- Function: stiffens the thin plastic lid of a tub, so that a hopper can turn on it, and gives lid and tub something solid to be joined to.
- Datum: the hopper's upright axis and the deck's upper face.
- Lid: its flat underside, about 188 mm square, lies on the upper face.
- Tub: inside, 218 mm square with 39 mm corner radii at this level. Lid and tub are joined to the deck at the middle of the two sides across y.
- Pivot sleeve: 70 mm outside, turns in the deck.
- Friction felt: 88 mm across, rubs on the underside at 36 N.
- Stop pin: 4 mm, at radius 48 mm and 157.5 degrees, standing out downwards; up to 105 N sideways.
- Weight on the lid: 24 N, with the centre of mass some 60 mm off the axis.
- Dry, indoors; 500 a year.

A thin lid would sag under the hopper and can't hold screws. Plywood 9 mm thick is stiff, gives the felt a flat face, and is thick enough to take a 2.9 mm screw in its edge. I rout it to 216 mm square with 38 mm corners, about 1 mm clear of the tub all round.

The middle hole is 70.5 mm, so the 70 mm sleeve turns with 0.25 mm of play a side. Four 2.2 mm pilot holes at 80 mm each way take the screws through the lid. One pilot hole in each of two edges, 15 mm deep, takes the screws that join lid and tub.

Eight 36 mm windows on a 72 mm radius save roughly 50 g. They start 54 mm from the axis, so the felt, which ends at 44 mm, never meets an edge. The 4 mm hole for the stop pin lies midway between two windows, in solid wood.

CAD program (CadQuery, mm):

```python
"""Deck. z = 0 is its underside; the upper face, the brief's datum, is at z = 9."""

from math import cos, radians, sin
import cadquery as cq

ST29_PILOT = 2.2
GROOVED_D = 4
DECK_T, DECK_W, DECK_R, DECK_WINDOW, DECK_WINDOW_AT = 9, 216, 38, 36, 72  # 1 mm clear of the tub all round
DECK_SCREWS = [(x, y) for x in (-80, 80) for y in (-80, 80)]
SLEEVE_D = 70
SLEEVE_PLAY = 0.5
STOP_R = 48
STOP_ANGLE = 157.5


def polar(r, angle):
    return r * cos(radians(angle)), r * sin(radians(angle))


STOP_AT = polar(STOP_R, STOP_ANGLE)

side_hole = (
    cq.Workplane("XZ", origin=(0, DECK_W / 2, DECK_T / 2))
    .circle(ST29_PILOT / 2)
    .extrude(15)
)

deck = (
    cq.Workplane("XY")
    .box(DECK_W, DECK_W, DECK_T, centered=(True, True, False))
    .edges("|Z")
    .fillet(DECK_R)
    .faces(">Z")
    .workplane(origin=(0, 0, DECK_T))
    .hole(SLEEVE_D + SLEEVE_PLAY)
    .polarArray(DECK_WINDOW_AT, 0, 360, 8)
    .hole(DECK_WINDOW)
    .pushPoints(DECK_SCREWS)
    .hole(ST29_PILOT)
    .pushPoints([STOP_AT])
    .hole(GROOVED_D)
    .cut(side_hole)
    .cut(side_hole.mirror("XZ"))
)

result = deck
```
